Please design the outlet of a 20 L spray tank. The tank is HDPE with a 2.6 mm wall, too thin for a thread, and the joint to it must stay tight for life.

Datum is the outlet's axis, which is level, where it leaves the tank's upright outer wall. A 20 mm hole can be cut there. Inside, the tank's floor is 19.4 mm below the axis, and the liquid should be drawn from as near to it as we can get. Outside, a ball valve screws in with a male G1/4 thread, 9 mm long. Nothing may hang lower than 22 mm below the axis, where the belly ends, and there are 30 mm of room above.

The pump draws 3.2 L/min. The liquid's own head is about 0.03 bar. Hirers turn the valve's handle roughly, and the liquid may be any common farm chemical. One per aircraft, 1,000 a year.

A permanent joint to HDPE means welding, and only polyethylene welds to it. So the part is moulded in HDPE and hot-plate welded on by a flange, 30 mm across and 4 mm thick, that stays within the 22 mm below the axis.

Outside, a 22 mm hub stands 12 mm from the wall and is tapped G1/4 over 11 mm, enough for the valve's 9 mm.

Inside, an open pipe would draw air once the liquid falls to its upper lip, and leave the last 25 mm. I close the end of the spigot and drill a 9 mm inlet in its underside, 10.5 mm behind the wall's outer face. The underside is about 10 mm lower than the axis, but it is round, and the inlet's rim rises at its sides to 8.7 mm below the axis. Air enters there first, so a little under 11 mm of liquid stays. At 3.2 L/min the flow through the inlet is only 0.84 m/s. The spigot is 20 mm across and 19 mm long, and it centres the part in the tank's hole for welding.

The inlet must point down, but the part is round. The flat that the gate leaves on the flange's rim lies opposite the inlet and shows the welder which way is up.

CAD program (CadQuery, mm):

```python
"""Outlet flange."""

import math
import cadquery as cq

DRAFT = 1
GATE_FLAT = 0.3  # the depth of the flat on a round rim where its gate is cut off
OUTLET_H = 12
OUTLET_HUB_D = 22
OUTLET_FLANGE_D = 30
OUTLET_SPIGOT, OUTLET_BORE = (20, 19), 9  # the spigot draws through a hole in its underside, from the belly's lowest place
FLANGE_T = 4
CAP_WALL = 3
PORT_D = 13.16  # G1/4


def tan(degrees):
    return math.tan(math.radians(degrees))


def weld_flange(d, spigot, neck):
    """A flange that is hot-plate welded onto the tank at z = 0, located by its spigot; neck is the profile from its top round to the spigot's end."""
    r, deep = spigot[0] / 2, spigot[1]
    flat = d / 2 - GATE_FLAT
    gate = (
        cq.Workplane("XZ")
        .polyline([(flat, 0), (flat + 2, 0), (flat + 2, FLANGE_T), (flat - FLANGE_T * tan(DRAFT), FLANGE_T)])
        .close()
        .extrude(6, both=True)
    )
    return (
        cq.Workplane("XZ")
        .polyline([(r - deep * tan(DRAFT), -deep), (r, 0), (d / 2, 0), (d / 2 - 0.07, FLANGE_T), *neck])
        .close()
        .revolve(360, (0, 0), (0, 1))
        .cut(gate)
    )


OUTLET_INLET = OUTLET_SPIGOT[1] - CAP_WALL - OUTLET_BORE / 2 - 1  # behind the flange


def make_outlet_flange():
    """A G1/4 port, on a closed spigot whose inlet looks toward -x. The gate's flat, opposite, clocks it for welding."""
    r, end = OUTLET_HUB_D / 2, CAP_WALL - OUTLET_SPIGOT[1]
    neck = [(r + 0.15, FLANGE_T), (r, OUTLET_H), (5.75, OUTLET_H), (5.3, end), (0, end), (0, -OUTLET_SPIGOT[1])]

    # the port, with its thread at the major diameter and the drill's point
    drill_d, drill_end, thread_end = 11.8, -1.5, 1
    port = (
        cq.Workplane("XZ")
        .polyline([
            (0, OUTLET_H + 1),
            (PORT_D / 2, OUTLET_H + 1),
            (PORT_D / 2, thread_end),
            (drill_d / 2, thread_end),
            (drill_d / 2, drill_end),
            (0, drill_end - 0.3 * drill_d),
        ])
        .close()
        .revolve(360, (0, 0), (0, 1))
    )
    inlet = (
        cq.Workplane("YZ", origin=(0, 0, -OUTLET_INLET))
        .circle(OUTLET_BORE / 2)
        .extrude(-OUTLET_SPIGOT[0] / 2 - 1)
    )
    return weld_flange(OUTLET_FLANGE_D, OUTLET_SPIGOT, neck).cut(port).cut(inlet)


result = make_outlet_flange()
```
